A shaker's platform weighs 2.1 kg, carries up to 2 kg more and circles at 10 mm radius, up to 200 rpm, on three equal cranks. This part joins each crank's shaft to its pin and balances the platform with half its load: 10.3 kg mm per crank, opposite the pin.

Datum: shaft axis, underside of the part, pin towards +x. The shaft's stub enters from below at x 0 and the pin's from above at x 10. Both are 7.028 to 7.043 mm across and 7.5 mm long. They pass 0.4 N m, and 90 N at the pin. The three throws must match within 0.05 mm.

On one crank a pulley hangs underneath on two 3.5 mm screws, at (−44, ±22).

Room: fixed posts stand 76 mm from the axis, and bearing housings pass 9.5 mm up. The nearest crank, 109 mm away, turns in step. 9,000 a year.

Dense, cheap and easy to cut, steel plate suits both jobs, so the weight is also the crank's web. At 8 mm it takes the full stubs and passes 1.5 mm under the housings.

An 85° sector of 72 mm radius puts the mass far out: 0.24 kg at 44 mm gives 10.5 kg mm, and the web on the pin side brings that to about 10.3. The radius leaves 4 mm to the posts. The sector is 97 mm across its corners, so neighbours turning in step stay 12 mm apart.

A 20 mm wide web carries the two stubs, with 3 mm of steel between their holes. The outline is laser-cut. The 7 mm holes are then drilled and reamed in one set-up, since their distance is the throw. The stubs are pressed in, 0.013 mm tight or more.

All weights get the two 4 mm pulley holes, so one part serves all cranks. Zinc plating keeps rust off.

The model, in FreeCAD:

```python
"""Counterweight. It is the crank's web as well: the shaft is pressed in at the origin, and the pin toward +x."""

import math

import FreeCAD as App
import Part
from FreeCAD import Vector

THROW = 10
STUB_D = 7
WEIGHT_R = 72
WEIGHT_T = 8
WEIGHT_ARC = 85
WEB_W = 20
WEIGHT_SCREWS = [(-44, y) for y in (-22, 22)]


def along(length, angle):
    a = math.radians(angle)
    return Vector(length * math.cos(a), length * math.sin(a), 0)


def weight_outline():
    r = WEB_W / 2
    tip_1 = along(WEIGHT_R, 180 - WEIGHT_ARC / 2)
    tip_2 = along(WEIGHT_R, 180 + WEIGHT_ARC / 2)
    # where the sides of the weight meet the sides of the web
    neck_x = -r / math.tan(math.radians(WEIGHT_ARC / 2))
    neck_1 = Vector(neck_x, r, 0)
    neck_2 = Vector(neck_x, -r, 0)
    end_1 = Vector(THROW, r, 0)
    end_2 = Vector(THROW, -r, 0)
    return Part.Face(Part.Wire([
        Part.Arc(tip_1, Vector(-WEIGHT_R, 0, 0), tip_2).toShape(),
        Part.LineSegment(tip_2, neck_2).toShape(),
        Part.LineSegment(neck_2, end_2).toShape(),
        Part.Arc(end_2, Vector(THROW + r, 0, 0), end_1).toShape(),
        Part.LineSegment(end_1, neck_1).toShape(),
        Part.LineSegment(neck_1, tip_1).toShape(),
    ]))


weight = weight_outline().extrude(Vector(0, 0, WEIGHT_T))
corners = [e for e in weight.Edges if e.BoundBox.ZLength > WEIGHT_T / 2 and e.CenterOfMass.x < 0]
weight = weight.makeFillet(5, corners)

holes = [Part.makeCylinder(STUB_D / 2, WEIGHT_T + 2, Vector(x, 0, -1)) for x in (0, THROW)]
holes += [Part.makeCylinder(2, WEIGHT_T + 2, Vector(x, y, -1)) for x, y in WEIGHT_SCREWS]
weight = weight.cut(holes)

result = weight
Part.show(result)
```
